- Datum: body centre, z from the table. This floor, at z 12.5 and up, closes a small folding quadcopter, traps its arms and seats its battery.
- Arm roots at x ±18.6, y ±18.6: underside z 13.6, with a 6.14 mm hollow. Posts of 3.2 mm end in them at z 14.7 and take 1.4 × 5 screws.
- Open, each root has an upright V groove at x ±17.4, y ±14.6: below z 17.2 where x and y share a sign, above it elsewhere. Hold the open arm with at least 20 mN·m, yet let a hand fold it.
- Battery: four hooks 4.6 × 1.1 mm at x ±11.45, y −9.5 and 4.0, with 0.3 mm barbs; a guide 8.1 × 5.55 at y 8.6 to 14.15, up to z 19.4. The pull reaches 25 N.
- Circuit board: underside z 20.45, screw holes at (±13.1, −0.8).
- Video module, 16 × 15 mm, centred at (0, −0.2), underside z 17.85.
- 200,000 needed yearly, two slides at most.

The arms' lock needs springs, and ABS lets them be moulded with the floor. Each is an upright leaf along the end wall, 4.4 mm high, tapering from 1.8 to 1.3 mm. It is bent 0.3 mm with its tooth in the groove and 0.7 as the arm turns, at an estimated 1.1 % strain. A gap under it frees it from the 1 mm floor, which takes one slide from each side.

A 6 mm spigot enters each arm root with about 0.07 mm a side, and the screw's head is sunk in from below.

The hooks catch the edges of four slots. Rails 2.8 mm high run beside them to two hollow pillars, whose screws pass through the board into the body above. So in a straight pull each pillar takes up to half of the 25 N.

A sleeve with a funnel leads the battery's guide in with 0.1 mm a side, and its rim backs the board. Four lipped rests carry the video module.

CAD program (CadQuery, mm):

```python
"""Lower shell."""

import math
import cadquery as cq

HINGE = 18.6  # x and y of each folding hinge
CORNERS = {
    "front left": (1, -1, -45, 50, -1),
    "rear left": (1, 1, 45, 126, 1),
    "rear right": (-1, 1, 135, 52, -1),
    "front right": (-1, -1, -135, 135, 1),
}
THIN = 0.9
WALL = 1.0
STOUT = 1.2
DRAFT, RIB_DRAFT = 1.0, 0.5
PLAY, LEAD_IN = 0.1, 0.3
BELLY = 12.5
WAIST, END, LOBE_R = 17.3, 15.4, 5.6
FLANK_R, END_R = 5.5, 2.0
MOUTH_X = 11.9
HEM_STEP = 0.12
POST_D = 3.3
POST_END = 14.7
HUMP_R = 5.9
HUMP_Y = 12.3
TAIL = 16.3
WINDOW_W, WINDOW_TOP = 10.2, 22.7  # for the camera, behind the nose
LENS_Z = 18.6
HOLDER = 7.6
FLOOR, FLOOR_INSET, FLOOR_END_R, FLOOR_EDGE = BELLY + WALL, 0.7, 5.0, 0.3
SPIGOT_D, SPIGOT_H, HEAD_ROOM_D = 6.0, 1.7, 3.1
LEAF_ROOT, LEAF_END, LEAF_FACE, LEAF_T, LEAF_TIP_T, LEAF_BOTTOM, LEAF_TOP = 5.8, 17.6, 13.8, 1.8, 1.3, 14.7, 19.1
LEAF_POST, LEAF_BRACE, LEAF_FALL, LEAF_FILLET, LEAF_HEAD = (1.4, 5.0), 3.6, 2.2, 0.7, 15.8
DETENT_AT, DETENT_R, DETENT_FLANK, DETENT_TILT = 208, 4.22, 35, 27  # angle from the arm and radius of the seated tooth's centre; the flank that holds is the steeper
TOOTH_R = 0.25
TOOTH_H = 2.4
TOOTH_SPLIT = 17.2
PRELOAD, TOOTH_OFFSET = 0.32, 0.06  # the tooth rides its flank, and so holds the beam against its stop
PILLARS, PILLAR_END = [(sx * 13.1, -0.8) for sx in (1, -1)], 1.4  # between the battery's hooks; a screw ties each to the board and the upper shell
RAIL_X, RAIL_Y, RAIL_H, CROSS_RIB_H = 13.1, 11.0, 2.8, 2.0
RESTS, REST_LIP = [(sx * 8.1, y) for sx in (1, -1) for y in (-6.0, 5.6)], 0.7  # under the video module's edges
FLOOR_VENTS, FLOOR_VENT = [(sx * 14.4, y) for sx in (1, -1) for y in (-9.0, -5.2, 3.6, 7.4)], (1.2, 2.8)
BEAM_W = 5.9
BEAM_BOTTOM = 13.6
CASE_W = 24
CASE_WALL = 1.1
TAB_YS = (-9.5, 4.0)
TAB_W = 4.6
GUIDE_W = 8.1
GUIDE_FRONT = 8.6
GUIDE_REAR = 14.15
GUIDE_LEAD = 0.5
BOARD_Z = 20.45
WIFI_T = 0.8
CUSHION_T = 2.0
CUSHION_SQUEEZE = 0.2
WIFI_TOP = BOARD_Z - CUSHION_T + CUSHION_SQUEEZE
CLEAR_D = 1.6
UP = (True, True, False)
HINGES = [(sx * HINGE, sy * HINGE) for sx, sy, *_ in CORNERS.values()]


def lean(height, angle=DRAFT):
    return height * math.tan(math.radians(angle))


def level(z):
    return cq.Workplane("XY", origin=(0, 0, z))


def pin(d, root, tip, taper=RIB_DRAFT):
    """A drafted round post or core pin on the z axis, d across at its tip."""
    return (
        cq.Workplane("XZ")
        .polyline([(0, root), (d / 2 + lean(abs(tip - root), taper), root), (d / 2, tip), (0, tip)])
        .close()
        .revolve(360, (0, 0, 0), (0, 1, 0))
    )


def body_slab(inset=0.0, end_r=END_R):
    """Four round lobes, joined by hollow flanks and ends; as thick as the floor."""
    hinge = cq.Vector(HINGE, HINGE, 0)
    flank = cq.Vector(WAIST + FLANK_R, HINGE - math.sqrt((LOBE_R + FLANK_R) ** 2 - (WAIST + FLANK_R - HINGE) ** 2), 0)
    end = cq.Vector(HINGE - math.sqrt((LOBE_R + end_r) ** 2 - (END + end_r - HINGE) ** 2), END + end_r, 0)
    a, tip, b = (hinge + way.normalized() * (LOBE_R - inset) for way in (flank - hinge, hinge, end - hinge))
    return (
        level(BELLY)
        .moveTo(WAIST - inset, 0)
        .lineTo(WAIST - inset, flank.y)
        .tangentArcPoint((a.x, a.y), relative=False)
        .threePointArc((tip.x, tip.y), (b.x, b.y))
        .tangentArcPoint((end.x, END - inset), relative=False)
        .lineTo(0, END - inset)
        .lineTo(0, 0)
        .close()
        .extrude(WALL)
        .mirror("YZ", union=True)
        .mirror("XZ", union=True)
    )


def mouth_slab(grow=0.0):
    """Where the skirt is left away: from the arm's open stop round to the end wall."""
    side = (BEAM_W / 2 + lean(BEAM_BOTTOM - BELLY, RIB_DRAFT) + grow) / math.sqrt(2)  # drafted like the beam, which so lies on it from top to bottom
    corner = [(HINGE + side, HINGE - side), (HINGE + side + 6, HINGE - side + 6), (HINGE + side + 6, HINGE + 8),
              (MOUTH_X - grow, HINGE + 8), (MOUTH_X - grow, END - 2), (END - 0.5, END - 2)]
    return level(BELLY).polyline(corner).close().extrude(WALL).mirror("YZ", union=True).mirror("XZ", union=True)


def detent_tooth(bottom):
    """The leaf's tooth: a wedge with a rounded tip that points at the hinge. Its top is ramped for closing the shell."""
    depth = 2.4
    apex, half = TOOTH_R / math.sin(math.radians(DETENT_FLANK)), lean(depth, DETENT_FLANK)
    heading = CORNERS["rear left"][2]
    tooth = (
        level(bottom)
        .polyline([(-apex, 0), (depth - apex, -half), (depth - apex, half)])
        .close()
        .extrude(TOOTH_H)
        .edges("|Z and <X")
        .fillet(TOOTH_R)
        .rotate((0, 0, 0), (0, 0, 1), DETENT_TILT)
        .translate((DETENT_R, 0, 0))
        .rotate((0, 0, 0), (0, 0, 1), DETENT_AT + heading)
        .translate((HINGE - TOOTH_OFFSET, HINGE + PRELOAD, 0))
        .intersect(cq.Workplane("XY", origin=(LEAF_END - 4, LEAF_FACE - 0.1, bottom)).box(4, 4, TOOTH_H, centered=False))
    )
    point = tooth.val().BoundingBox().ymax
    ramp = (
        cq.Workplane("YZ")
        .polyline([(point + 0.05, bottom + TOOTH_H - 0.8), (point + 0.05, bottom + TOOTH_H), (point - 0.9, bottom + TOOTH_H)])
        .close()
        .extrude(2 * HINGE)
    )
    return tooth.cut(ramp)


def tooth_bottom(side):
    return LEAF_BOTTOM if side > 0 else TOOTH_SPLIT + 0.2


def leaf(side):
    """Drawn at the rear left hinge, and unbent, so that its tooth reaches into the knuckle by its preload."""
    post, heel, back, tip = LEAF_ROOT - LEAF_POST[0], LEAF_FACE - LEAF_POST[1], LEAF_FACE - LEAF_T, LEAF_FACE - LEAF_TIP_T
    # the tip's back is cut away, to clear the skirt
    points = [(post, heel), (post + LEAF_BRACE, heel), (post + LEAF_BRACE, heel + STOUT), (LEAF_ROOT, heel + STOUT), (LEAF_ROOT, back), (LEAF_HEAD, tip),
              (LEAF_END - 1.1, tip), (LEAF_END, LEAF_FACE - 0.1), (LEAF_END, LEAF_FACE), (post, LEAF_FACE)]
    plan = cq.Wire.makePolygon([cq.Vector(x, y, FLOOR) for x, y in points], close=True)
    plan = plan.fillet2D(LEAF_FILLET, [v for v in plan.Vertices() if abs(v.X - LEAF_ROOT) < PLAY])
    # the post slopes down under the board's wires
    slope = (
        cq.Workplane("YZ")
        .polyline([(heel, LEAF_TOP - LEAF_FALL), (back - LEAF_FILLET, LEAF_TOP), (heel, LEAF_TOP)])
        .close()
        .extrude(HINGE)
    )
    # frees the leaf from the floor
    draft = lean(LEAF_HEAD - LEAF_ROOT, RIB_DRAFT)
    gap = (
        cq.Workplane("XZ", origin=(0, back - LEAF_FILLET - PLAY, 0))
        .polyline([(LEAF_ROOT, FLOOR + draft), (LEAF_HEAD, FLOOR), (2 * HINGE, FLOOR), (2 * HINGE, LEAF_BOTTOM), (LEAF_HEAD, LEAF_BOTTOM),
                   (LEAF_ROOT, LEAF_BOTTOM - draft)])
        .close()
        .extrude(-HINGE)
        .edges("|Y and <X")
        .fillet(0.45)
    )
    return (
        cq.Workplane("XY")
        .add(plan)
        .toPending()
        .extrude(LEAF_TOP - FLOOR, taper=RIB_DRAFT)
        .union(detent_tooth(tooth_bottom(side)))
        .cut(slope)
        .cut(gap)
    )


def leaves():
    """A leaf at each hinge, mirrored to the nose and to the right."""
    springs = []
    for sx, sy, *_ in CORNERS.values():
        spring = leaf(sx * sy)
        spring = spring if sx > 0 else spring.mirror("YZ")
        springs.append(spring if sy > 0 else spring.mirror("XZ"))
    return springs


def guide_plan(grow=0.0):
    return (
        cq.Sketch()
        .push([(0, (GUIDE_FRONT + GUIDE_REAR) / 2)])
        .rect(GUIDE_W + 2 * grow, GUIDE_REAR - GUIDE_FRONT + 2 * grow)
        .reset()
        .vertices()
        .fillet(0.7 + grow)
    )


def tab_places():
    return [(sx * (CASE_W - CASE_WALL) / 2, y) for sx in (1, -1) for y in TAB_YS]


def module_rest():
    """Carries the video module's edge, which is its origin, and keeps it in place by a ramped lip."""
    seat = WIFI_TOP - WIFI_T
    return (
        cq.Workplane("XZ")
        .polyline([(-1.1, FLOOR), (1.1, FLOOR), (1.0, seat + REST_LIP), (0.4, seat + REST_LIP), (0.05, seat + 0.25), (0.05, seat), (-1.0, seat)])
        .close()
        .extrude(WALL, both=True)
        .intersect(level(FLOOR).rect(4, WALL).extrude(BOARD_Z - FLOOR, taper=RIB_DRAFT))
    )


def make_floor():
    hump = (
        cq.Workplane("XY", origin=(0, HUMP_Y, BELLY))
        .box(2 * (HUMP_R - WALL - PLAY), TAIL - WALL - PLAY - HUMP_Y, WALL, centered=(True, False, False))
        .edges("|Z and >Y")
        .fillet(1.6 - WALL - PLAY)
    )
    window = level(BELLY).center(0, -END).rect(WINDOW_W + 2 * (lean(WINDOW_TOP - BELLY) - PLAY), 4).extrude(WALL)
    # slots for the battery's tabs
    slots = (
        level(BELLY)
        .pushPoints([(x - math.copysign(0.3, x), y) for x, y in tab_places()])
        .rect(CASE_WALL + 0.7, TAB_W + 6 * PLAY)
        .extrude(WALL)
        .edges("|Z")
        .fillet(0.25)
    )
    vents = level(BELLY).pushPoints(FLOOR_VENTS).slot2D(FLOOR_VENT[1], FLOOR_VENT[0], 90).extrude(WALL)
    return (
        body_slab(WALL + PLAY)
        .union(hump)
        .union(body_slab(FLOOR_INSET, FLOOR_END_R).intersect(mouth_slab(-PLAY)))
        .union(body_slab(HEM_STEP).intersect(window))
        .cut(slots)
        .cut(vents)
        .faces(">Z")
        .edges("%CIRCLE")
        .filter(lambda e: abs(e.positionAt(0.5).y) > END - 0.5 and abs(e.positionAt(0.5).x) > MOUTH_X)
        .chamfer(FLOOR_EDGE)
    )


def make_lower_shell():
    """Traps the four knuckles and seats the battery. Each leaf holds its arm open; rails carry the hooks' pull to the pillars."""
    shell = make_floor()
    spigot = level(FLOOR).circle(SPIGOT_D / 2).extrude(SPIGOT_H).faces(">Z").edges().chamfer(LEAD_IN)
    for x, y in HINGES:
        shell = shell.union(spigot.translate((x, y, 0)))
    for spring in leaves():
        shell = shell.union(spring)

    # sill under the camera and the nose's cheeks
    shell = shell.union(
        cq.Workplane("XY", origin=(0, 0.02 - END + HEM_STEP, FLOOR))
        .box(WINDOW_W - PLAY, WALL, LENS_Z - HOLDER / 2 - FLOOR - 0.05, centered=(True, False, False))
    )
    # the front leaves' posts are tied to the sill, and to each other
    shell = shell.union(
        cq.Workplane("XY", origin=(0, -LEAF_FACE, FLOOR))
        .rarray(2 * LEAF_ROOT - LEAF_POST[0], 1, 2, 1)
        .box(LEAF_POST[0], WALL, LEAF_BOTTOM - FLOOR, centered=UP)
    )
    shell = shell.union(
        level(FLOOR)
        .center(0, LEAF_POST[1] - LEAF_FACE - STOUT / 2)
        .rect(2 * LEAF_ROOT, STOUT)
        .extrude(CROSS_RIB_H, taper=RIB_DRAFT)
    )
    shell = shell.union(level(FLOOR).rarray(2 * RAIL_X, 1, 2, 1).rect(WALL, 2 * RAIL_Y).extrude(RAIL_H, taper=RIB_DRAFT))
    shell = shell.union(level(FLOOR).center(0, PILLARS[0][1]).rect(2 * RAIL_X, WALL).extrude(CROSS_RIB_H, taper=RIB_DRAFT))
    rest = module_rest()
    for x, y in RESTS:
        shell = shell.union(rest.rotate((0, 0, 0), (0, 0, 1), 0 if x > 0 else 180).translate((x, y, 0)))

    # Pillars, hollow for their screws
    pillar = pin(HEAD_ROOM_D + 2 * THIN, FLOOR, BOARD_Z)
    head_room = pin(HEAD_ROOM_D, BELLY, BOARD_Z - PILLAR_END)
    for x, y in PILLARS:
        shell = shell.union(pillar.translate((x, y, 0))).cut(head_room.translate((x, y, 0)))
    shell = shell.cut(level(BELLY).pushPoints(PILLARS).circle(CLEAR_D / 2).extrude(BOARD_Z - BELLY))

    # Sleeve for the battery's guide, round the header, with a funnel below; its rim backs the board under the switch
    sleeve = level(FLOOR).placeSketch(guide_plan(PLAY + THIN - 0.02)).extrude(BOARD_Z - 0.05 - FLOOR, taper=RIB_DRAFT)
    bore = level(BELLY).placeSketch(guide_plan(PLAY)).extrude(BOARD_Z - BELLY, taper=RIB_DRAFT)
    funnel = (
        level(BELLY)
        .placeSketch(guide_plan(PLAY + GUIDE_LEAD), guide_plan().moved(cq.Location(cq.Vector(0, 0, FLOOR - BELLY))))
        .loft()
    )
    shell = shell.union(sleeve).cut(bore).cut(funnel)

    shell = shell.cut(level(POST_END).pushPoints(HINGES).circle(POST_D / 2).extrude(2))
    shell = shell.cut(level(BELLY).pushPoints(HINGES).circle(HEAD_ROOM_D / 2).extrude(POST_END - THIN - BELLY))
    return shell.cut(level(BELLY).pushPoints(HINGES).circle(CLEAR_D / 2).extrude(4))


result = make_lower_shell()
```
